This vessel carries 10 L of farm spray, or granules, under a drone's hub. Heights are from the ground, and x and y from the drone's centre; the nose points to -x. Brackets on the legs meet its sides at y = ±135 mm, with M4 screws at height 290 and x = ±38 and ±70. A battery plate, 204 x 156 mm and centred at x = -30, is screwed on top at x = -100 and 40, y = ±70; its seat must be at 353 mm to fit under the hub. A throat ring 96 mm across, with an 86 mm spigot, is welded on below at 183 mm. The filler cap needs a 76 mm neck at x = 146, ending at 390 mm, with a 5 mm pitch thread. A 12 mm outlet enters the throat's side at 194 mm, 68° from +x toward -y. Four M4 points for accessories go under the nose. Build 1,000 a year.

Spray and fertiliser ask for HDPE, and 1,000 a year asks for a cheap mould. Rotational moulding gives a closed hollow body in two mould halves, with a 2.5 mm wall.

The body is 455 mm long and 270 wide. A well 212 mm long takes the battery plate at 353 mm, while the tank rises to 373 at both ends. Only the rear end wins volume back for spray: the well shuts the front end off from the filler, so about 0.3 L of air stays trapped there. Below, the walls slope toward the throat, so that granules run out and little liquid stays. Without that air I estimate about 10 L, to be tested by filling.

Screws can't hold in a thin skin, and a through hole would leak. So the mould forms 16 blind pockets, 5 mm across and 8 deep, for brass inserts: eight at the sides, four under the plate and four at the nose. They point several ways, so the pins that stand across the mould's opening must be drawn out before it opens.

Both necks are moulded shut and opened on a router. The cut leaves a lip 5 mm wide inside each rim, which seats the filler's gasket and the ring's spigot. The filler's thread is moulded.

The model, in build123d:

```python
"""Tank."""

import functools
import math
from build123d import *

LEG_X = 54
TANK_HANGER_Z = 290
HANGER_HOLES = 16
TANK_WALL, TANK_EDGE, TANK_SIDE, TANK_TOP = 2.5, 14, 135, 373
TANK_CORNERS = [(-202, 82, 359), (-100, 121, 359), (116, 121, 359), (196, 78, 359), (222, 66, 348), (222, 66, 338), (-205, 82, 334),
                (-100, 121, 296), (116, 121, 302), (-62, 121, 268), (66, 121, 268), (-50, 50, 220), (50, 50, 220)]
WELL_X, WELL_Z = (-136, 76), 353
THROAT_D = 96
THROAT_WELD_Z = 183
NECK_LIP = 5  # seats the gasket on the filler's neck, and the welded ring on the throat
FILLER_X, FILLER_D, FILLER_Z, FILLER_PITCH = 146, 76, 390, 5
FILLER_THREAD = 1.8
FILLER_LAND = 1.3
FILLER_START = 377.8
OUTLET_ANGLE, OUTLET_Z, OUTLET_D = -68, 194, 12
INSERT_D = 5
INSERT_L = 8
NOSE_INSERTS = [(way, y) for way in (58, 108) for y in (-40, 40)]  # down the slope, and across
BATTERY_X = -30
PLATE_HOLES = [(BATTERY_X + x, y) for x in (-70, 70) for y in (-70, 70)]
CUT = Mode.SUBTRACT


def sin(angle):
    return math.sin(math.radians(angle))


def cos(angle):
    return math.cos(math.radians(angle))


def tan(angle):
    return math.tan(math.radians(angle))


def polar(r, angle):
    return r * cos(angle), r * sin(angle)


def outline(points, corner=0):
    face = Face(Wire.make_polygon([(x, y, 0) for x, y in points]))
    face = face if face.normal_at().Z > 0 else Face(Wire.make_polygon([(x, y, 0) for x, y in reversed(points)]))
    return face.fillet_2d(corner, face.vertices()) if corner else face


def inset(points, by):
    """The corners of an anticlockwise polygon with each side moved inward."""
    corners = [Vector(*p) for p in points]
    normals = [Vector(0, 0, 1).cross(b - a).normalized() for a, b in zip(corners, corners[1:] + corners[:1])]
    moved = [p + (m + n) * (by / (1 + m.dot(n))) for p, m, n in zip(corners, normals[-1:] + normals, normals)]
    return [(p.X, p.Y) for p in moved]


def prism(face, start, end, draft=0, plane=Plane.XY):
    """The face extruded along the plane's normal; it narrows toward the end by the draft, or widens if that is negative."""
    solid = Solid.extrude(Pos(0, 0, start) * face, (0, 0, end - start))
    if draft:
        sides = [side for side in solid.faces() if abs(side.normal_at().Z) < 0.5]
        solid = solid.draft(sides, Plane((0, 0, start), z_dir=(0, 0, end - start)), draft)
    return plane.location * solid


def turned(profile, plane=Plane.XY):
    """The (radius, height) profile revolved about the plane's normal."""
    return plane.location * Solid.revolve(Face(Wire.make_polygon([(r, 0, z) for r, z in profile])), 360, Axis.Z)


def rod(start, end, d, draft=0):
    """A round bar from point to point; it narrows toward the end by the draft."""
    way = Vector(end) - Vector(start)
    plane = Plane(Vector(start), z_dir=way)
    return Solid.make_cone(d / 2, d / 2 - way.length * tan(draft), way.length, plane) if draft else Solid.make_cylinder(d / 2, way.length, plane)


def posts(places, start, end, d, draft=0):
    return [rod((x, y, start), (x, y, end), d, draft) for x, y in places]


def facing(at, way, x_dir=None):
    """The place at a point whose z points along way."""
    return Plane(Vector(at), x_dir=x_dir, z_dir=Vector(way)).location


def filler_thread(start, turns, play=0.0):
    """The filler's 60 degree thread; with play, the groove for it in the cap"""
    root = FILLER_D / 2
    half = lambda r: FILLER_LAND / 2 + (root + FILLER_THREAD + 1.5 * play - r) * tan(30)
    crest = root + FILLER_THREAD + play
    section = Wire.make_polygon([(r, 0, start + side * half(r)) for r, side in ((root - 0.4 + play, -1), (crest, -1), (crest - 0.02, 1), (root - 0.4 + play, 1))])
    return Rot(0, 0, 90) * Solid.sweep(Face(section), Edge.make_helix(FILLER_PITCH, turns * FILLER_PITCH, root, (0, 0, start)), is_frenet=True)


@functools.cache
def tank_body(depth=0.0):
    """The tank's outer body, or the room so deep inside it."""
    x0, x1 = WELL_X
    well = outline(inset([(x0, WELL_Z), (x1, WELL_Z), (x1 + 40, WELL_Z + 60), (x0 - 40, WELL_Z + 60)], -depth), 6 + depth)
    with BuildPart() as body:
        ConvexPolyhedron([(x, side * y, z) for x, y, z in TANK_CORNERS for side in (-1, 1)])
        offset(amount=TANK_EDGE - depth, kind=Kind.ARC)
        add(prism(well, -2 * TANK_SIDE, 2 * TANK_SIDE, plane=Plane.XZ), mode=CUT)
        fillet([edge for edge in body.edges(Select.LAST) if edge.length < TANK_SIDE or edge.center().Z > TANK_TOP - 1 or abs(edge.center().Y) > 1], 6 - depth)
        add(posts([(0, 0)], THROAT_WELD_Z + depth, 215, THROAT_D - 2 * depth))
        add(posts([(FILLER_X, 0)], TANK_TOP - 8, FILLER_Z - depth, FILLER_D - 2 * depth))
        if depth:
            fillet([edge for edge in body.edges().filter_by(GeomType.CIRCLE) if edge.arc_center.Z > FILLER_Z - 3 or edge.arc_center.Z < THROAT_WELD_Z + 3], 2)
        for d, z, blend in ((FILLER_D, TANK_TOP - depth, 3), (THROAT_D, TANK_CORNERS[-1][2] - TANK_EDGE + depth, 1.5)):
            fillet([edge for edge in body.edges().filter_by(GeomType.CIRCLE) if abs(edge.radius + depth - d / 2) + abs(edge.arc_center.Z - z) < 0.01], blend + depth)
        r, floor = INSERT_D / 2 + depth, -INSERT_L - depth
        pocket = turned([(0, floor), (r - 0.6 * depth, floor), *([(r, floor + 0.6 * depth)] if depth else []), (r, 1), (0, 1)])
        add([place * pocket for place in tank_inserts()], mode=CUT)
        if not depth:
            add(Pos(FILLER_X, 0) * filler_thread(FILLER_START, 2))
    return body.part


def tank_inserts():
    """Places on the tank's skin, with z pointing out: eight for the hangers, four for the battery plate, four for accessories under the nose."""
    sides = [facing((i * LEG_X + k * HANGER_HOLES, j * TANK_SIDE, TANK_HANGER_Z), (0, j, 0)) for j in (-1, 1) for i in (-1, 1) for k in (-1, 1)]
    chin, keel = (Vector(x, 0, z) for x, _, z in (TANK_CORNERS[6], TANK_CORNERS[-2]))
    down = (keel - chin).normalized()
    out = Vector(0, 1, 0).cross(down)
    nose = [facing(chin + down * way + out * TANK_EDGE + Vector(0, y, 0), out) for way, y in NOSE_INSERTS]
    return sides + [Pos(x, y, WELL_Z) for x, y in PLATE_HOLES] + nose


def radial(r, angle, z):
    return facing((*polar(r, angle), z), (*polar(1, angle), 0))


with BuildPart() as tank:
    add(tank_body())
    add(tank_body(TANK_WALL), mode=CUT)
    add([*posts([(0, 0)], THROAT_WELD_Z, THROAT_WELD_Z + 5, THROAT_D - 2 * NECK_LIP), *posts([(FILLER_X, 0)], FILLER_Z, FILLER_Z - 5, FILLER_D - 2 * NECK_LIP)], mode=CUT)
    add(radial(THROAT_D / 2, OUTLET_ANGLE, OUTLET_Z) * rod((0, 0, 1), (0, 0, -6), OUTLET_D), mode=CUT)

result = tank.part
```
